Design the top closure of a hydraulic jack. A cylinder stands inside a tubular oil reservoir; the closure joins the two at the top and lets the ram through.

Heights are above the reservoir's top face.
- Reservoir: 60 mm outside, 54 mm bore. An O-ring of 1.5 mm cord lies in a rebate at the bore's top edge. The reservoir must be clamped hard, metal to metal.
- Cylinder: 36 mm outside, 30 mm bore, M36 x 1.5 outside up to 9 mm; its end is at 11 mm.
- Ram: 25 mm nominal, 24.92 mm finished, chromed, with up to 2 kN of side load at its eye. Keep oil in and dirt out.
- The ram's piston head, 28.6 mm across, must be stopped at 12 mm against 24 kN.
- Room: up to 39 mm high; a pump lever passes 34 mm from the axis.
- It must come off with a common spanner.
- 3,000 a year.

One turned piece does all the jobs: nut, ram guide, seal housing and stroke stop. It is C45 bar. Thread, guide bore and groove are cut in one chucking, so the ram runs true to the cylinder.

The M36 x 1.5 thread ends in a relief 3 mm long. The shoulder behind it, at 12 mm, stops the piston. The cylinder ends 1 mm short of that shoulder, so tightening clamps the reservoir and not the cylinder's end. The stop's 24 kN goes through 13 mm of thread, roughly 700 mm² in shear, or 34 MPa.

A 4 mm spigot centres the cap in the reservoir and backs the O-ring. The ram's bore is 25.1 mm. Its groove, 28.9 mm across and 3.2 mm wide, squeezes a 2.4 mm O-ring by about 17%.

Outside, 60 mm covers the reservoir's rim, then a cone narrows to a 41 mm hexagon, 10 mm high. The whole is 34 mm high above the datum. Only the outside is powder coated.

The part in FreeCAD (millimetres):

```python
"""Cap. z = 0 on the reservoir. Its thread runs out in a relief; the shoulder behind that stops the piston."""

import math

import FreeCAD as App
import Part
from FreeCAD import Vector

CYLINDER_D = 36
SHELL_D = 60
SHELL_WALL = 3
CAP_H = 34
CAP_HEX = 41
CAP_SPIGOT = 4
CAP_STOP = 12
CAP_BORE = 25.1
CAP_SEAL_Z = 26


def turned(*points):
    """A body of revolution about z from (radius, z) corners."""
    corners = [Vector(0, r, z) for r, z in points]
    profile = Part.Face(Part.makePolygon(corners + corners[:1]))
    return profile.revolve(Vector(0, 0, 0), Vector(0, 0, 1), 360)


SHELL_BORE = SHELL_D - 2 * SHELL_WALL
CAP_HEX_H, CAP_GROOVE, CAP_RELIEF = 10, (28.9, 3.2), (CYLINDER_D + 0.4, 3)
CAP_OUTLINE = [(SHELL_BORE / 2 - 0.2, -CAP_SPIGOT), (SHELL_BORE / 2 - 0.2, 0), (SHELL_D / 2, 0),
               (SHELL_D / 2, 10), (24, CAP_H - CAP_HEX_H), (24, CAP_H - 1), (23, CAP_H)]

cap = turned(*CAP_OUTLINE, (CAP_BORE / 2, CAP_H), (CAP_BORE / 2, CAP_STOP), (CYLINDER_D / 2, CAP_STOP), (CYLINDER_D / 2, -CAP_SPIGOT))
relief = Part.makeCylinder(CAP_RELIEF[0] / 2, CAP_RELIEF[1], Vector(0, 0, CAP_STOP - CAP_RELIEF[1]))
groove = Part.makeCylinder(CAP_GROOVE[0] / 2, CAP_GROOVE[1], Vector(0, 0, CAP_SEAL_Z - CAP_GROOVE[1] / 2))

hex_z = CAP_H - CAP_HEX_H
hex_r = CAP_HEX / 2 / math.cos(math.pi / 6)
hex_corners = [
    Vector(hex_r * math.cos(i * math.pi / 3), hex_r * math.sin(i * math.pi / 3), hex_z)
    for i in range(6)
]
hexagon = Part.Face(Part.makePolygon(hex_corners + hex_corners[:1])).extrude(Vector(0, 0, CAP_HEX_H))
hex_cut = Part.makeCylinder(SHELL_D, CAP_HEX_H, Vector(0, 0, hex_z)).cut(hexagon)

result = cap.cut(relief).cut(groove).cut(hex_cut).removeSplitter()
Part.show(result)
```
